Two side brushes sweep dirt under a robot vacuum cleaner. This part carries the bristles of one brush on its drive shaft.

1. The shaft points down. It ends in a 4.2 mm square, 5 mm long, which starts 17.3 mm above the floor. Its end has an M2 thread.
2. Three nylon tufts, 4.3 mm thick and about 68 mm long, spread evenly. They reach 75 mm from the axis, and their tips press on the floor.
3. The robot's underside has a round recess above the hub, 27 mm across, with its roof 18.8 mm above the floor. In its middle a boss 11.5 mm across hangs down to 17.5 mm. Around it a dish lies at 16 mm.
4. Nothing stiff may hang lower than 5 mm.
5. It turns at 140 rpm with 0.02 N m, and 0.08 N m when hair jams it.
6. The user changes it with a screwdriver.
7. 200,000 are needed a year.

Tufts pushed into holes could work loose, so the hub is moulded round them. PP is cheap, and tough enough for a hub that is jammed now and then.

The tufts leave the axis at 13 mm and dip by 12 degrees. Straight, their tips would end 13 − 75 x tan 12° = −2.9 mm, so the floor bends them by about 3 mm. Each is held over 12 mm of its length. A sleeve 6.4 mm across carries it out to 20 mm and spreads the bend at its root; the sleeve's lowest point is 5.7 mm above the floor.

The body is 24.5 mm across, domed below, and fits the recess with more than 1 mm at its side and under the roof. Under the boss it has only 17.5 − 17.3 = 0.2 mm. A square socket 5 mm deep takes the torque, with 0.26 mm of play at its mouth. One M2 screw from below only holds the hub on, its head sunk in a 6.2 mm well. Three pockets in the top thin the moulding between the tufts. Up to about 6 mm of solid PP is left between the socket and each tuft's root; it cools slowly, and can sink or hold voids. Both can stay. A sink in the top only widens the gap under the boss. If one tuft takes the whole 80 N mm of a jam, it bends the plastic between two pockets, at least 7 mm wide and 7 mm deep, with 80 / (7 x 7² / 6) = 1.4 N/mm². Solid PP bears over 20 N/mm², which leaves ample room for voids.

The part in CadQuery (millimetres):

```python
"""Brush hub."""

import math
import cadquery as cq

WALL = 2.2
DRAFT = 0.6
HUB_D = 24.5
HUB_Z = (6.5, 17.3)
TUFT_Z = 13
TUFT_DIP = 12
TUFT_ROOT = 8
TUFT_D = 4.3
SLEEVE_R = 20
SQUARE, SQUARE_L = 4.2, 5


def lean(height, draft=DRAFT):
    return abs(height) * math.tan(math.radians(draft))


TUFT_PLACES = [
    cq.Location((0, 0, 0), (0, 0, 1), 120 * k) * cq.Location((0, 0, TUFT_Z), (0, 1, 0), 90 + TUFT_DIP)
    for k in range(3)
]  # z runs along the tuft


def tufts(d, z0, z1):
    """A rod at each tuft place, from z0 to z1 along the tuft."""
    rod = cq.Workplane("XY", origin=(0, 0, z0)).circle(d / 2).extrude(z1 - z0).val()
    return cq.Workplane(obj=cq.Compound.makeCompound([rod.moved(place) for place in TUFT_PLACES]))


tip, top = HUB_Z
r, waist = HUB_D / 2, TUFT_Z - lean(HUB_D / 2, TUFT_DIP)
top_down = cq.Plane(origin=(0, 0, top), xDir=(1, 0, 0), normal=(0, 0, -1))

hub = (
    cq.Workplane("XZ")
    .moveTo(4, tip)
    .threePointArc((9.3, tip + 1.5), (r, waist))
    .lineTo(r, waist + 1.5)
    .lineTo(r - 0.2, top)
    .lineTo(0, top)
    .lineTo(0, tip)
    .close()
    .revolve(360, (0, 0, 0), (0, 1, 0))
)
hub = hub.union(tufts(TUFT_D + 2.1, TUFT_ROOT + 1, SLEEVE_R))

# drafted pockets between the tufts
pocket_outline = (
    cq.Sketch()
    .polygon([(5, -1.5), (9.2, -5.6), (10.9, 0), (9.2, 5.6), (5, 1.5), (5, -1.5)])
    .vertices(">X")
    .fillet(6)
    .reset()
    .vertices("<X or <Y or >Y")
    .fillet(1)
    .reset()
)
pocket = cq.Workplane(top_down).placeSketch(pocket_outline).extrude(top - tip - 3.8, taper=2)
for angle in (60, 180, 300):
    hub = hub.cut(pocket.rotate((0, 0, 0), (0, 0, 1), angle))

hub = hub.cut(tufts(TUFT_D, TUFT_ROOT, SLEEVE_R + 1))

# drafted recess below, through hole and square socket above
recess_h = top - SQUARE_L - WALL - (tip - 1)
recess = (
    cq.Workplane("XY", origin=(0, 0, tip - 1))
    .circle(6.2 / 2 + lean(recess_h, 2))
    .extrude(recess_h, taper=2)
)
bore = cq.Workplane("XY", origin=(0, 0, tip)).circle(2.4 / 2).extrude(top - tip)
socket = (
    cq.Workplane(top_down)
    .rect(SQUARE + 2 * 0.13, SQUARE + 2 * 0.13)
    .extrude(SQUARE_L, taper=DRAFT)
)
hub = hub.cut(recess).cut(bore).cut(socket)

result = hub
```
